In a blackout, staff work the transfer switch with a removable crank. Design the shaft that it turns. Heights are from the front face of the switch's base.

- Two flanged bushes, bore 16 mm, at -13 to 3 and 122 to 138. Bent walls set their distance, so leave 0.3 mm of end play at each flange.
- A pinion with a 12 mm square bore sits at 141.2 to 167.2.
- The crank's socket has a 12.1 mm square bore and stops on the pinion. A sprung ball, 16 mm in from the socket's nose, stands 0.75 mm into the bore and must keep the crank on.
- With the crank off, a safety slide passes over the shaft's end; its back is at 195.7.

The hand force is up to 120 N, 100 mm from the axis and 122 mm in front of the pinion. Indoor, up to 55 °C. Quantity: 600 a year.

A removable crank needs a shape that drives it, something for its ball to catch in, and an end that stays behind the slide.

The shaft is turned from hexagon bar, 17 mm across flats. The part left between the bushes stands proud of the 15.95 mm journals, so its shoulders hold the shaft endwise without rings or collars.

From 141.2 mm on, a square of 11.95 mm is milled; it carries the pinion and then the crank. It ends at 194 mm, 1.7 mm behind the slide, which leaves the socket 26.8 mm of shaft. A cone on the tip lifts the ball as the socket goes on, and a groove at 183.2 mm catches it.

The groove is 10 mm in diameter, the thinnest section. There 120 N x 100 mm makes 61 MPa in shear, and 120 N x 106 mm at most 130 MPa in bending. 42CrMo4 carries both with a wide margin. The shaft is blackened, which leaves its fits unchanged.

The part in CadQuery (millimetres):

```python
"""Hand shaft. Its square carries the hand pinion and takes the lever, whose ball rides up the cone and drops into the groove."""

import math

import cadquery as cq

SOCKET_BALL_Z = 16
CHEEK_H = 125
HEX_AF, JOURNAL_D, SQUARE = 17, 16, 12
RUN_FIT = 0.05
END_PLAY = 0.1
SPINDLE_PLAY = 0.3  # at each end, for the scatter of the bent cheeks
BUSH_L = 16
BUSH_FLANGE_T = 3
SPINDLE_START, HEX_ZS = BUSH_FLANGE_T - BUSH_L, (BUSH_FLANGE_T + SPINDLE_PLAY, CHEEK_H - BUSH_FLANGE_T - SPINDLE_PLAY)
GEAR_W = 12
HAND_HUB_L = 14
HAND_SHAFT_END = 194
DETENT_D, DETENT_W = 10, 2.5  # the groove in which the lever's ball catches
WHEEL_Z = CHEEK_H + BUSH_L + 2 * END_PLAY
DETENT_Z = WHEEL_Z + GEAR_W + HAND_HUB_L + SOCKET_BALL_Z


def groove(part, d, z0, z1):
    """A turned groove in the part, down to the diameter d."""
    ring = (
        cq.Workplane("XZ")
        .moveTo(d / 2, z0)
        .rect(d / 2, z1 - z0, centered=False)
        .revolve(360, (0, 0), (0, 1))
    )
    return part.cut(ring)


def hexagon_shaft(square, end):
    """Hexagon bar, turned to a journal at each end, the front one milled square from a shoulder on."""
    shaft = (
        cq.Workplane("XY", origin=(0, 0, SPINDLE_START))
        .circle((JOURNAL_D - RUN_FIT) / 2)
        .extrude(end - SPINDLE_START)
        .edges("%CIRCLE")
        .chamfer(1)
    )
    blank = hexagon_blank(HEX_AF, HEX_ZS[1] - HEX_ZS[0]).translate((0, 0, HEX_ZS[0]))
    milled = (
        cq.Workplane("XY", origin=(0, 0, square))
        .circle(JOURNAL_D)
        .rect(SQUARE - RUN_FIT, SQUARE - RUN_FIT)
        .extrude(end - square)
    )
    return shaft.union(blank).cut(milled)


def hexagon_blank(af, high):
    hexagon = cq.Workplane("XY").polygon(6, af / math.cos(math.pi / 6)).extrude(high)
    return (
        cq.Workplane("XY")
        .circle(0.58 * af)
        .extrude(high)
        .edges("%CIRCLE")
        .chamfer(0.06 * af)
        .intersect(hexagon)
    )


shaft = hexagon_shaft(WHEEL_Z, HAND_SHAFT_END)
shaft = groove(shaft, DETENT_D, DETENT_Z - DETENT_W / 2, DETENT_Z + DETENT_W / 2)
cone = (
    cq.Workplane("XZ")
    .polyline([
        (DETENT_D / 2, HAND_SHAFT_END),
        (JOURNAL_D / 2, HAND_SHAFT_END - (JOURNAL_D - DETENT_D) / 2),
        (JOURNAL_D / 2, HAND_SHAFT_END),
    ])
    .close()
    .revolve(360, (0, 0), (0, 1))
)

result = shaft.cut(cone)
```
